This housing joins a drone's motor to its arm; from the shaft's axis, with x outward and z up from the arm's axis, a 35 mm carbon tube ends at x = -56 mm, has a 4.1 mm locating hole below at x = -75, and is held down by a cap with M3 screws at x = -86 and -77, y = ±23.5. Two 12 x 28 x 8 mm bearings sit at z = 1 to 9 and 23 to 31, the upper on a 1.4 mm wave washer; the stator, bored 36 mm, spans z = 9 to 29, the 88 mm rotor turns above z = 8, and a 14 mm plug passes down at x = 30. A tray closes the underside at z = -17.5 with M3 screws on a 39 mm radius at 52, 122, 238 and 308 degrees, leads enter by a 13 mm grommet at the tube's end, z = -7.5, and thrust is 147 N, torque 7 N m, in spray, for 12,000 a year.

One piece has to hold bearings, stator and tube in line and lead the windings' heat away, so it's aluminium. At 12,000 a year, die-cast A380 gives the 2.2 mm walls and all the bosses in one shot; only the stator's post, the bearing seats and the threads are machined.

The stator's post is 36 mm across, which leaves 4 mm round the bearings. The lower seat is 27.98 mm, a press fit against a shoulder. The upper is 28.01 mm, so that bearing can slide on its wave washer and preload both. The deck's top lies at z = 4, which leaves 4 mm under the rotor for cooling air.

The tube lies in an open cradle, 38 mm long with 3 mm walls. At its far end the thrust makes 147 N x 94 mm = 14 N m. A boss under it takes an M4 screw whose tip enters the tube's hole, so the shaft stands upright and the pod can't slip off. Powder coating keeps the spray off the casting.

CAD program (FreeCAD, mm):

```python
"""Pod base."""

import math
import FreeCAD as App
import Part
from FreeCAD import Vector

ROTOR_R = 824
CAST_DRAFT = 1.5  # of die castings
LEAD_IN = 0.4
OUTER_D = 35
OUTER_TO = 768
POD_D, POD_DECK, POD_SKIRT, POD_WALL = 88, 4, -17.5, 2.2
NECK_X, NECK_W = OUTER_TO - ROTOR_R, 23
CRADLE_X, CRADLE_D = -94, 41
CLAMP_SCREWS = [(x, y) for x in (-86, -77) for y in (-23.5, 23.5)]
CLAMP_W = 27.5
POD_KEY_X = -75
POD_KEY_SEAT = -22
POD_LEAD_HOLE, PHASE_HOLE = (13, -7.5), (14, 30)  # across, and z or x
POST_D, POST_TOP, POST_BOTTOM, POST_BORE = 36, 31, 1, 24
BEARING = (12, 17.1, 28, 8)  # 6001: bore, inner ring, outside, width
BEARING_SEAT, SLIDING_SEAT = BEARING[2] - 0.02, BEARING[2] + 0.01  # N7 below, which takes the thrust; H7 above
WAVE_WASHER = (27.6, 23, 0.3, 1.4)  # under the upper bearing: outside, inside, sheet, height at 40 N (3.4 free)
STATOR_FROM = 9
TRAY_SCREW_R, TRAY_SCREW_ANGLES = 39, (52, 122, 238, 308)
TRAY_TAP = 8
CLAMP_TAP = 10


def polar(r, angle):
    return r * math.cos(math.radians(angle)), r * math.sin(math.radians(angle))


def rise(run, angle):
    return run * math.tan(math.radians(angle))


def outline(points):
    return Part.Face(Part.makePolygon([*points, points[0]]))


def both_sides(half):
    """A closed outline from its half with a positive first coordinate."""
    return [*half, *((-u, v) for u, v in reversed(half) if u)]


def rod(d, start, end):
    """A round bar or hole between two points."""
    run = Vector(*end) - Vector(*start)
    return Part.makeCylinder(d / 2, run.Length, Vector(*start), run)


def boss(d, at, foot, tip, draft):
    """A drafted upright post, d across at its tip."""
    height = abs(tip - foot)
    return Part.makeCone(d / 2 + rise(height, draft), d / 2, height, Vector(*at, foot), Vector(0, 0, tip - foot))


def drafted(points, z, amount, angle):
    """An upward extrusion of a counterclockwise outline that narrows from z by a draft angle, or widens by a negative one."""
    foot = [Vector(x, y, z) for x, y in points]
    tip = []
    for i, corner in enumerate(foot):
        a = (corner - foot[i - 1]).normalize()
        b = (foot[(i + 1) % len(foot)] - corner).normalize()
        outward = Vector(a.y + b.y, -a.x - b.x, 0) * (1 / (1 + a.dot(b)))
        tip.append(corner - outward * rise(amount, angle) + Vector(0, 0, amount))
    return Part.makeLoft([Part.makePolygon([*foot, foot[0]]), Part.makePolygon([*tip, tip[0]])], True, True)


def turned(profile):
    """A (radius, z) profile, revolved about z."""
    return outline([Vector(r, 0, z) for r, z in profile]).revolve(Vector(0, 0, 0), Vector(0, 0, 1), 360)


def rectangle(x, y):
    return [(x[0], y[0]), (x[1], y[0]), (x[1], y[1]), (x[0], y[1])]


TRAY_SCREWS = [polar(TRAY_SCREW_R, angle) for angle in TRAY_SCREW_ANGLES]
UPPER_BEARING_Z = POST_TOP - BEARING[3]
UPPER_SHOULDER = UPPER_BEARING_Z - WAVE_WASHER[3]


def pod(z, less, amount, angle):
    """The round housing with its neck toward the tube."""
    r = POD_D / 2 - less
    housing = Part.makeCone(r, r - rise(amount, angle), amount, Vector(0, 0, z))
    neck = [(NECK_X + less, less - NECK_W), (-20, less - NECK_W - 9), (-20, NECK_W + 9 - less), (NECK_X + less, NECK_W - less)]
    return housing.fuse(drafted(neck, z, amount, angle)).removeSplitter()


machined = True

depth, stock = POD_DECK - POD_SKIRT, 0 if machined else 0.4
base = pod(POD_SKIRT, rise(depth, 1), depth, -1)
base = base.fuse(rod(CRADLE_D, (CRADLE_X, 0, 0), (NECK_X + 1.5, 0, 0))).removeSplitter()
below_neck = [(NECK_X - 0.1, POD_SKIRT), (NECK_X - 0.5, -CRADLE_D), (NECK_X + 2, -CRADLE_D), (NECK_X + 2, POD_SKIRT)]
base = base.cut(outline([Vector(x, -NECK_W, z) for x, z in below_neck]).extrude(Vector(0, 2 * NECK_W, 0)))

flanks = both_sides([(CRADLE_D / 2 - 1.5, -6), (CRADLE_D / 2 + 1.5, POD_DECK - 2)])
base = base.fuse(outline([Vector(CRADLE_X, y, z) for y, z in flanks]).extrude(Vector(NECK_X + 1.5 - CRADLE_X, 0, 0)))
shelf = both_sides([(CLAMP_W, CRADLE_X), (CLAMP_W, -70), (NECK_W, NECK_X + 1)])
base = base.fuse(outline([Vector(x, y, POD_DECK - 3) for y, x in shelf]).extrude(Vector(0, 0, 3)))
for at in CLAMP_SCREWS:
    base = base.fuse(boss(6.6, at, POD_DECK, POD_DECK - CLAMP_TAP, CAST_DRAFT))
base = base.fuse(boss(9, (POD_KEY_X, 0), -OUTER_D / 2, POD_KEY_SEAT, 3))
base = base.cut(Part.makeBox(200, 120, 50, Vector(-120, -60, POD_DECK))).removeSplitter()

base = base.cut(pod(POD_SKIRT, POD_WALL + rise(depth, 1), POST_BOTTOM - POD_SKIRT, CAST_DRAFT))
for at in TRAY_SCREWS:
    base = base.fuse(boss(6.4, at, POST_BOTTOM, POD_SKIRT, CAST_DRAFT))
for angle in TRAY_SCREW_ANGLES:  # webs from those bosses to the wall
    web = drafted(rectangle((TRAY_SCREW_R - 1, TRAY_SCREW_R + 3.4), (-3, 3)), POD_SKIRT, POST_BOTTOM - POD_SKIRT, -CAST_DRAFT)
    base = base.fuse(web.rotated(Vector(0, 0, 0), Vector(0, 0, 1), angle))
base = base.removeSplitter()

# The tube's bed, up to a drafted end at the neck
bed_r = OUTER_D / 2 - 0.005  # just clear of the skirt's plane
bed = Part.Arc(Vector(CRADLE_X, -bed_r, 0), Vector(CRADLE_X, 0, -bed_r), Vector(CRADLE_X, bed_r, 0)).toShape()
mouth = Part.makePolygon([Vector(CRADLE_X, y, z) for y, z in both_sides([(bed_r, 0), (OUTER_D / 2 + 0.3, POD_DECK)])])
tube = Part.Face(Part.Wire([bed, *mouth.Edges])).extrude(Vector(NECK_X + 2 - CRADLE_X, 0, 0))
end = [(CRADLE_X - 10, -30), (NECK_X + rise(OUTER_D / 2 - 30, CAST_DRAFT), -30), (NECK_X + rise(OUTER_D / 2 + 30, CAST_DRAFT), 30), (CRADLE_X - 10, 30)]
tube = tube.common(outline([Vector(x, -30, z) for x, z in end]).extrude(Vector(0, 60, 0)))
base = base.cut(tube)

base = base.cut(rod(POD_LEAD_HOLE[0], (NECK_X - 1, 0, POD_LEAD_HOLE[1]), (NECK_X + 6, 0, POD_LEAD_HOLE[1])))
base = base.cut(rod(PHASE_HOLE[0], (PHASE_HOLE[1], 0, POST_BOTTOM - 1), (PHASE_HOLE[1], 0, POD_DECK)))

# The stator's post, with a seat for a 6001 bearing at each end
post, seat, waist, lower, lean = POST_D / 2 + stock, BEARING_SEAT / 2 - stock, POST_BORE / 2, POST_BOTTOM + BEARING[3], 0 if machined else 0.25
lead, upper = LEAD_IN if machined else 0.01, SLIDING_SEAT / 2 - stock
base = base.fuse(turned([(0, POD_DECK - 1), (POST_D / 2 + 1.7, POD_DECK - 1), (POST_D / 2 + 1.5, STATOR_FROM), (post + 2 * lean, STATOR_FROM),
                         (post, POST_TOP - lead), (post - lead, POST_TOP), (0, POST_TOP)]))
base = base.cut(turned([(0, POST_BOTTOM), (seat + lead, POST_BOTTOM), (seat, POST_BOTTOM + lead), (seat - lean, lower), (waist + 0.4, lower),
                        (waist, UPPER_SHOULDER), (upper - lean, UPPER_SHOULDER), (upper, POST_TOP - lead), (upper + lead, POST_TOP), (0, POST_TOP)]))

if machined:  # tapped M4 and M3
    base = base.cut(rod(4, (POD_KEY_X, 0, POD_KEY_SEAT), (POD_KEY_X, 0, 0)))
    for at in CLAMP_SCREWS:
        base = base.cut(rod(3, (*at, POD_DECK), (*at, POD_DECK - CLAMP_TAP)))
    for at in TRAY_SCREWS:
        base = base.cut(rod(3, (*at, POD_SKIRT), (*at, POD_SKIRT + TRAY_TAP)))
        base = base.cut(rod(2.5, (*at, POD_SKIRT), (*at, POD_SKIRT + TRAY_TAP + 2)))

result = base.removeSplitter()
Part.show(result)
```
